The rotor of our small motor is a steel ring of magnets, and this part joins it to the shaft. Datum: the ring's upper end face, z up along the shaft.

- Ring: 14.2 mm outside, 13.2 mm bore.
- Magnets: twelve arcs of 24 degrees inside the ring, from radius 5.7 to 6.58, tops at z = -1.2. They must sit at an even pitch.
- Shaft: 1.5 mm, entering from above. A bearing washer, 2.3 mm across, touches this part at z = 0.
- Stator and coils lie below z = -0.4, out to radius 5.5, and need cooling air.
- Propellers: either pushed on the shaft, with the hub's underside at z = 5.6, or held by two M2 screws 5 mm apart.

It turns at 45,000 rpm and carries 6.7 mN m and 1.2 N of pull. 12,000 a year.

At 45,000 rpm the part must be light and run true. It is turned from 7075-T6, with the spokes milled afterwards, and anodised.

A 13.22 mm spigot, 1.2 mm deep, presses into the ring and ends where the magnets begin. Under it hang twelve teeth, 0.6 mm long, which leave each magnet a seat of 24.6 degrees. They set the pitch without a separate jig, and at radius 5.9 they clear the stator by 0.4 mm.

Four spokes, 1.3 mm wide and 1.7 mm high, join rim and hub and leave the rest open to air. Between them the rim is only 0.5 mm high. One pair of spokes swells into 3.3 mm ears for the two M2 threads.

A boss 0.6 mm high lengthens the shaft's seat to 2 mm below the countersink. A screwed propeller rests on this boss, clear of the ears, so its hold has to be tested. The bore is 1.48 mm for a press fit, with a countersink to guide the shaft in from above.

The model, in build123d:

```python
"""Bell top. z = 0 is the shoulder that lies on the rotor ring."""

import math
from build123d import *

SCREW_D = 2
LEAD_IN = 0.15
YOKE_D = 6.3
BELL_D = 14.2
RING_BORE = 13.2
MAGNETS = 12
MAGNET_ARC = 24
COMB_H, COMB_PLAY = 0.6, 0.3  # teeth under the spigot space the magnets; degrees of play a side
SPIGOT_H, RIM_BORE, RIM_T, SPOKE_H, SPOKE_W, SPOKE_CHAMFER = 1.2, 11.8, 0.5, 1.7, 1.3, 0.9
BELL_HUB_D, BELL_BOSS_D, BELL_BOSS_H, BELL_CORNER_R = 4.2, 2.8, 0.6, 0.6
PROP_SCREWS, EAR_D = 5, 3.3  # 2 x M2 at 5 mm, for T-mount propellers
SHAFT_D = 1.5
SHAFT_LEAD_IN = 0.3
PRESS = 0.02


def polar(radius, angle):
    return radius * math.cos(math.radians(angle)), radius * math.sin(math.radians(angle))


def bell_windows(reach):
    """What lies between the four spokes, out to that diameter."""
    with BuildSketch(mode=Mode.PRIVATE) as windows:
        Circle(reach / 2)
        for turn in (0, 90):
            Rectangle(2 * reach, SPOKE_W, rotation=turn, mode=Mode.SUBTRACT)
        Circle(BELL_HUB_D / 2, mode=Mode.SUBTRACT)
        with GridLocations(PROP_SCREWS, 0, 2, 1):
            Circle(EAR_D / 2, mode=Mode.SUBTRACT)
        offset(amount=-BELL_CORNER_R)
        offset(amount=BELL_CORNER_R)
    return windows.sketch


rim, spigot, boss = BELL_D / 2, (RING_BORE + PRESS) / 2, BELL_BOSS_D / 2
top, seat, bore = SPOKE_H + BELL_BOSS_H, MAGNET_ARC / 2 + COMB_PLAY, (SHAFT_D - PRESS) / 2
with BuildPart() as bell:
    with BuildSketch(Plane.XZ):
        Polygon((0, 0), (RIM_BORE / 2, 0), (RIM_BORE / 2, -SPIGOT_H - COMB_H), (spigot - LEAD_IN, -SPIGOT_H - COMB_H), (spigot - LEAD_IN, -SPIGOT_H),
                (spigot, LEAD_IN - SPIGOT_H), (spigot, 0), (rim, 0), (rim, SPOKE_H - SPOKE_CHAMFER), (rim - SPOKE_CHAMFER, SPOKE_H), (boss, SPOKE_H),
                (boss, top), (0, top), align=None)
    revolve(axis=Axis.Z)
    with BuildSketch(Plane.XY.offset(-SPIGOT_H)), PolarLocations(0, MAGNETS):
        Polygon(*[polar(*corner) for corner in ((YOKE_D / 2, -seat), (BELL_D, -seat), (BELL_D, seat), (YOKE_D / 2, seat))], align=None)
    extrude(amount=-COMB_H, mode=Mode.SUBTRACT)
    extrude(bell_windows(RIM_BORE), amount=SPOKE_H, dir=(0, 0, 1), mode=Mode.SUBTRACT)
    extrude(Pos(0, 0, RIM_T) * bell_windows(BELL_D + 4), amount=SPOKE_H, dir=(0, 0, 1), mode=Mode.SUBTRACT)
    with Locations((0, 0, top)):
        CounterSinkHole(bore, bore + SHAFT_LEAD_IN, counter_sink_angle=90)
    with GridLocations(PROP_SCREWS, 0, 2, 1):
        Hole(SCREW_D / 2)

result = bell.part
```
